A foot pedal lowers the castors of a treatment table. To bring it back, someone pushes a handle above the pedal. Two equal uprights carry that handle, and this part is one upright.

Datum: the upright's foot, on its centreline; x toward the table's middle, z up.
- It is fixed to the foot-side face of a painted steel plate by two M6 screws along x, at z = 10 and 57.
- An 8 mm cross rod joins the two uprights at x = 101, z = 263, lying on top of them.
- Pushing the handle takes about 35 N.
- A leg section of the table may be lowered on to the rod, with about 300 N downward, shared by both uprights.
- Hands, shoes and disinfectant touch it, and paint would wear off.

Two per table make 800 a year.

Paint would wear here, so the upright is chromed. The plate it sits on is painted, so the upright is a separate, screwed part.

I use 15 x 8 mm flat bar in S355. It rises straight for 170 mm, past both screws, then bends through 80° at a radius of 80 mm and ends in a 45 mm straight. The tail still climbs by 10°, and the rod is welded on top of it near the tip. One bend on one radius needs a single set-up, and so wide a curve does not strain the bar much.

The load case is a leg section on the rod: 150 N on each upright, 101 mm from its axis, or 15.2 Nm. The weakest place is the upper 6.6 mm screw hole, where 8.4 mm of the width is left. There the stress is about 170 MPa, half the yield.

Both holes go through the flat side, so the bar lies against the plate over its full width.

The part in FreeCAD (millimetres):

```python
"""Hoop."""

from math import cos, radians, sin

import FreeCAD as App
import Part
from FreeCAD import Vector

HOOP = (8, 15, 0, 0)
M6_HOLE = 6.6
HOOP_RISE = 170
HOOP_R = 80
HOOP_ANGLE = 80
HOOP_TAIL = 45
HOOP_SCREWS = (10, 57)


def polar(r, angle, x=0, z=0):
    return Vector(x + r * cos(radians(angle)), 0, z + r * sin(radians(angle)))


def side(r):
    """Points up the post, round the bend and along the tail at bend radius r."""
    foot = Vector(HOOP_R - r, 0, 0)
    start = Vector(HOOP_R - r, 0, HOOP_RISE)
    mid = polar(r, 180 - HOOP_ANGLE / 2, HOOP_R, HOOP_RISE)
    end = polar(r, 180 - HOOP_ANGLE, HOOP_R, HOOP_RISE)
    tip = polar(HOOP_TAIL, 90 - HOOP_ANGLE, end.x, end.z)
    return foot, start, mid, end, tip


o_foot, o_start, o_mid, o_end, o_tip = side(HOOP_R + HOOP[0] / 2)
i_foot, i_start, i_mid, i_end, i_tip = side(HOOP_R - HOOP[0] / 2)

outline = Part.Wire([
    Part.LineSegment(o_foot, o_start).toShape(),
    Part.Arc(o_start, o_mid, o_end).toShape(),
    Part.LineSegment(o_end, o_tip).toShape(),
    Part.LineSegment(o_tip, i_tip).toShape(),
    Part.LineSegment(i_tip, i_end).toShape(),
    Part.Arc(i_end, i_mid, i_start).toShape(),
    Part.LineSegment(i_start, i_foot).toShape(),
    Part.LineSegment(i_foot, o_foot).toShape(),
])
hoop = Part.Face(outline).extrude(Vector(0, HOOP[1], 0))
hoop.translate(Vector(0, -HOOP[1] / 2, 0))

screws = [
    Part.makeCylinder(M6_HOLE / 2, HOOP[0], Vector(-HOOP[0] / 2, 0, z), Vector(1, 0, 0))
    for z in HOOP_SCREWS
]

result = hoop.cut(screws)
Part.show(result)
```
